In each tip of a deep-sea vehicle a small pump must throw 3.9 L/s of seawater at about 0.3 bar, driven at 3,000 rpm with 0.7 N m, 1.4 at peak. This is its rotating wheel; four a year. Heights are measured along the shaft from the hull side of the pump ring toward the tip. Water enters through a 44 mm eye in a fixed plate whose inner face is at 6.3 mm. The chamber is 84 mm in diameter and closes at 35 mm. The motor's 8 mm shaft comes through the eye and ends at 25 mm, with a flat 3 mm off its axis from 5 mm up and an M4 thread in its end. Seen from the closed end, it turns anticlockwise.

At 60 mm diameter the rim runs at 9.4 m/s. Half the square of that is worth about 0.45 bar, which leaves a margin over 0.3 for losses. The 12 mm left round the wheel collects the flow.

Six vanes, 2.5 mm thick, sweep back by 46 degrees. They hang from a 3 mm disc on the closed side and run open against the fixed plate with a 0.7 mm gap. Printed in PA12, the curved vanes need no mould, and the open side lets loose powder out.

The hub slides onto the shaft with a D-shaped bore of 8.2 mm, 19 mm long. At 1.4 N m half the flat's width presses with about 21 MPa on average, still under half of nylon's strength. One M4 screw, its head sunk 4 mm into the hub, holds the wheel on the shaft's end. The disc ends at 33 mm, 2 mm below the chamber's lid.

The model, in OpenSCAD:

```openscad
// Impeller.

$fn = 96;

impeller_d = 60;
impeller_z = [7, 33];
vanes = 6;
jet_shaft_d = 8;
jet_shaft_z = [6, 25];
clear_m4 = 4.5;
head_m4 = 7;
eps = 0.01;

low = impeller_z[0];
high = impeller_z[1];
flat = jet_shaft_z[0];
end = jet_shaft_z[1];

vane_w = 2.5;
first_vane_z = end - flat;  // the first vane starts higher than the rest

function polar(r, degrees) = r * [cos(degrees), sin(degrees)];

// Centre of the circle through three points.
function arc_centre(a, b, c) =
    let (d = 2 * (a.x * (b.y - c.y) + b.x * (c.y - a.y) + c.x * (a.y - b.y)))
    [(a * a) * (b.y - c.y) + (b * b) * (c.y - a.y) + (c * c) * (a.y - b.y),
     (a * a) * (c.x - b.x) + (b * b) * (a.x - c.x) + (c * c) * (b.x - a.x)] / d;

// A slot of width w with round ends, along the arc from a through b to c.
module slot_arc(a, b, c, w, steps = 32) {
    centre = arc_centre(a, b, c);
    r = norm(a - centre);
    from = atan2(a.y - centre.y, a.x - centre.x);
    to = atan2(c.y - centre.y, c.x - centre.x);
    translate(centre) {
        polygon([
            for (i = [0:steps]) polar(r + w / 2, from + (to - from) * i / steps),
            for (i = [steps:-1:0]) polar(r - w / 2, from + (to - from) * i / steps)
        ]);
        for (angle = [from, to])
            rotate(angle) translate([r, 0]) circle(d = w);
    }
}

module vane() {
    slot_arc(polar(14, 0), polar(21.5, -28), polar(impeller_d / 2 - 1.5, -46), vane_w);
}

module disc(d, z0, z1) {
    translate([0, 0, z0]) cylinder(d = d, h = z1 - z0);
}

difference() {
    union() {
        for (k = [0:vanes - 1]) {
            z0 = k == 0 ? first_vane_z : low;
            rotate(k * 360 / vanes)
                translate([0, 0, z0])
                    linear_extrude(high - 1 - z0) vane();
        }
        rotate_extrude()
            polygon([
                [0, flat], [7, flat], [7, high - 10], [11, high - 3],
                [impeller_d / 2, high - 3], [impeller_d / 2, high], [0, high]
            ]);
    }

    translate([0, 0, flat - eps])
        linear_extrude(end - flat + eps)
            difference() {
                circle(r = jet_shaft_d / 2 + 0.1);
                translate([0, jet_shaft_d - 0.9]) square(jet_shaft_d, center = true);
            }
    disc(clear_m4, end - eps, high + eps);
    disc(head_m4 + 1, end + 4, high + eps);
}
```
